Cables that twist with a robot's forearm need somewhere to loop, and this cover closes that space behind the elbow housing. The housing's milled face has an opening 84 mm wide and 106 mm high, with M5 threads 52 mm to either side of its centre and 58 mm above and below. The moving loop reaches about 66 mm out of the face, 7 mm below centre. Another lead comes 51 mm out, 29 mm above centre. Nothing may chafe them. The cover keeps out oil mist and comes off for service. It rides on the elbow, where weight costs shoulder torque. Make 400 a year.

The loop sets the depth. The hood stands 72 mm high with a 4 mm wall, so it is 68 mm deep inside and just clears the cables.

They reach furthest near the middle and less toward the top. The upper wall can therefore slope in by 22 mm, which saves metal and bulk. The corners are rounded at 24 mm outside and the inner crown at 10 mm, so a cable that touches meets no edge. But a sand core leaves the wall rough, and the loop passes only 2 mm from it, so the inside must be dressed smooth and painted before the cover goes on.

I sand-cast it in A356, open side down on a core. The sloping walls give their own draft, and aluminium keeps the weight off the elbow.

The flange is 124 × 136 mm and 7 mm thick, spot-faced to 6 mm under the screw heads, and its underside is faced for a bead of sealant. Its four screws stand outside the hood's round corners, where a straight key reaches them.

The model, in FreeCAD:

```python
"""Rear cover. The origin is the centre of the housing's milled face; z points out of that face and y points down."""

import math
import FreeCAD as App
import Part
from FreeCAD import Vector

STOCK = 3  # machining allowance on castings
DRAFT = 1.5  # degrees
CLEARANCE = 5.5
COUNTERBORE = 9.5


def outline(x0, x1, y0, y1, r, z, inset=0):
    """A rounded rectangle at height z, moved inward by inset."""
    centres = [(x0 + r, y0 + r), (x1 - r, y0 + r), (x1 - r, y1 - r), (x0 + r, y1 - r)]
    arcs = []
    for k, (x, y) in enumerate(centres):
        angles = [math.radians(a + 90 * k) for a in (180, 225, 270)]
        arcs.append([Vector(x + (r - inset) * math.cos(a), y + (r - inset) * math.sin(a), z) for a in angles])
    edges = []
    for a, b in zip(arcs, arcs[1:] + arcs[:1]):
        edges += [Part.Arc(*a).toShape(), Part.LineSegment(a[2], b[0]).toShape()]
    return Part.Wire(edges)


def edges_at(shape, z):
    """The edges that lie at height z."""
    return [e for e in shape.Edges if all(abs(v.Z - z) < 1e-3 for v in e.Vertexes)]


REAR_COVER_SIZE = (124, 136)
REAR_COVER_H = 72
COVER_FLANGE = 6
COVER_WALL = 4
REAR_COVER_POINTS = [(y, z) for y in (-52, 52) for z in (-58, 58)]


def hood(foot, top, height, edge):
    """A tapering cup from the outline foot to the outline top, with a round top edge."""
    cup = Part.makeLoft([foot, top], True, True)
    return cup.makeFillet(edge, edges_at(cup, height))


def rear_hood(wall):
    w, h = REAR_COVER_SIZE[0] / 2 - 14, REAR_COVER_SIZE[1] / 2 - 4
    height = REAR_COVER_H - wall
    foot = outline(-w, w, -h, h, 24, -STOCK, wall)
    top = outline(4 - w, w - 4, 22 - h, h - 2, 24, height, wall)
    return hood(foot, top, height, 14 - wall)


def rear_cover_skin():
    w, h = REAR_COVER_SIZE[0] / 2, REAR_COVER_SIZE[1] / 2
    height = COVER_FLANGE + STOCK + 1
    top = height - STOCK
    inset = height * math.tan(math.radians(DRAFT))
    flange = hood(outline(-w, w, -h, h, 10, -STOCK), outline(-w, w, -h, h, 10, top, inset), top, 1.5)
    skin = flange.fuse(rear_hood(0)).removeSplitter()
    # the hood's foot on the flange, without the flange's own rim
    foot = [e for e in edges_at(skin, top) if all(abs(v.X) < 50 for v in e.Vertexes)]
    return skin.makeFillet(2, foot)


# milled face
face = Part.makeBox(150, 160, 12, Vector(-75, -80, -12))

# clearance holes for the screws, whose heads are sunk into the flange
screws = []
for x, y in REAR_COVER_POINTS:
    depth = COVER_FLANGE + STOCK + 1
    screws.append(Part.makeCylinder(CLEARANCE / 2, depth, Vector(x, y, COVER_FLANGE - depth)))
    screws.append(Part.makeCylinder(COUNTERBORE / 2, 4, Vector(x, y, COVER_FLANGE)))

result = rear_cover_skin().cut(rear_hood(COVER_WALL)).cut(face)
for screw in screws:
    result = result.cut(screw)
Part.show(result)
```
